This plate closes the end of a welded box beam and holds the end stop for the saddle that runs along the beam's front.

Positions are from the beam's centreline, forward and up.

- The beam's walls leave an opening 520 mm wide and 470 mm high.
- The stop is a 20 mm plate, bolted on from outside with four M16 bolts. They lie 40 and 200 mm forward, at heights of +35 and −85 mm. The stop's inner edge is 10 mm forward.
- The saddle meets the stop's rubber buffer 366 mm forward. If the drive pushes on at full overload, it presses outward with 19 kN.

Once the beam is welded, the bolts' inner ends can be reached only by hand, through openings in the walls and chords. 80 a year.

Nuts would have to be held by hand inside the box, so the plate carries the threads itself. That sets its thickness: 20 mm of S355 gives an M16 bolt 1.25 diameters of thread.

The push tries to tip the stop about its inner edge, 356 mm from the buffer. The outer bolts are 190 mm from that edge and the inner ones 30 mm. The outer pair therefore takes 19 kN × 356 × 190 / (2 × (190² + 30²)) = 17 kN each, well within an M16.

The outline is a plain 520 × 470 mm rectangle that drops between walls and chords and is welded all round. It also holds the box square at its open end. The plate is laser-cut, and its four holes are tapped before welding. The stop lies across the seam at the front wall, so that seam is ground flush before the stop is bolted on.

The model, in build123d:

```python
"""Beam end. From the beam's centreline x runs rearward, so forward is negative, and y runs up."""

import math
from types import SimpleNamespace as Sizes
from build123d import *

RACK = Sizes(module=3, teeth=30, back=26, width=30, hole=14, screw=8, sink=9, seat=30, set_back=5, x_screws=12, y_pitch=175, hub=(62, 18), end_screw=16, end_plate=(50, 12), play=1.5)
X_TEETH, Y_TEETH = 234, 223  # in a length of rack; rails, seats and track sections are as long, so that all sections are drilled alike
X_LENGTH, Y_LENGTH = (round(teeth * math.pi * RACK.module, 2) for teeth in (X_TEETH, Y_TEETH))
PAD = 10
STRIP = 10
TRACK = Sizes(sections=7, length=X_LENGTH, start=-4170, x=520, beam=(200, 300, 8), splice=(290, 300, 15), splice_bolts=(250, 180), bolt=16, tie=(100, 100, 5), tie_z=95, tie_y=700,
              foot=(380, 160, 25), foot_y=850, foot_bolts=310, anchor=20, jack=(16, 50), stop=(290, 485, 25), buffer_z=445, dowel=(16, 30))
X_RAIL = Sizes(length=TRACK.length, width=45, height=38, pitch=105, screw=12, sink=17, seat=(70, 30), high=60, gap=9.5, block=(171, 120, 86, 22), holes=(80, 100), tap=12, kg_m=10.4, kg=3.7)
TRACK_TOP = TRACK.foot[2] + TRACK.beam[1]
RAIL_Z = TRACK_TOP + X_RAIL.seat[1]
CARRIAGE = Sizes(size=(1500, 2560), thick=25, z=RAIL_Z + X_RAIL.high + PAD, opening=(760, 600), opening_y=760, well=(1040, 600), bolt_x=690, bolt_y=(130, 520, 850, 1180), bolt=24,
                 sensors=(470, 1150), pump=(400, 120), oil_way=(280, 120, 60), strip=(2420, 80), bearer=(2420, 50))
COLUMN = Sizes(width=1100, depth=650, lip=10, thick=12, foot=CARRIAGE.z + 2 * (CARRIAGE.thick + STRIP), top=4130, foot_half=720, foot_flare=1400, neck=3340, cheek=(870, 3830), wing=(2100, 4070),
               hole=150, hole_x=230, first_row=1300, pitch=450, rows=7, wing_holes=((1000, 4030), (1270, 4030)), wing_hole=70, window=(320, 160), window_rows=(1, 2, 3, 4), window_up=8,
               door=(406, 440), door_z=845, port=60, port_z=1305, eye=(-40, 3380, 30), diaphragms=(1525, 1975, 2425, 2875, 3325), manhole=(760, 380), cable_hole=(130, 620))
HEAD_PLATE = Sizes(outline=[(2120, 400, 20), (900, 400), (760, 510, 20)], thick=25, rib_x=560, rib=(180, 330), bolt=24, cable_way=(160, 120, 20))
BEAM = Sizes(length=8500, high=500, deep=540, thick=10, lip=5, z=COLUMN.top + 2 * (HEAD_PLATE.thick + STRIP), triangle=(290, 190), triangle_z=225, pitch=480, triangles=17, hatch=(160, 130), hatch_x=3650, butt=240,
             diaphragm_x=180, diaphragm_thick=6, rails=(60, 390), rack=460, stop=(400, 200, 20), stop_y=-210, stop_bolts=(160, 120), bolt_y=-120, bolt=16)


def corners(w, h):
    return [Pos(a * w / 2, b * h / 2) for a in (-1, 1) for b in (-1, 1)]


def spread(place, pattern):
    return [place * p for p in pattern]


def pierce(places, d):
    """Round holes in a sketch."""
    with Locations(*places):
        Circle(d / 2, mode=Mode.SUBTRACT)


BEAM_INSIDE = (BEAM.deep - 2 * BEAM.thick, BEAM.high - 2 * BEAM.lip - 2 * BEAM.thick)

b = BEAM
with BuildPart() as end:
    with BuildSketch():
        Rectangle(*BEAM_INSIDE)
        pierce(spread(Pos(b.bolt_y, b.triangle_z - b.high / 2), corners(*b.stop_bolts)), b.bolt)
    extrude(amount=b.stop[2])

result = end.part
```
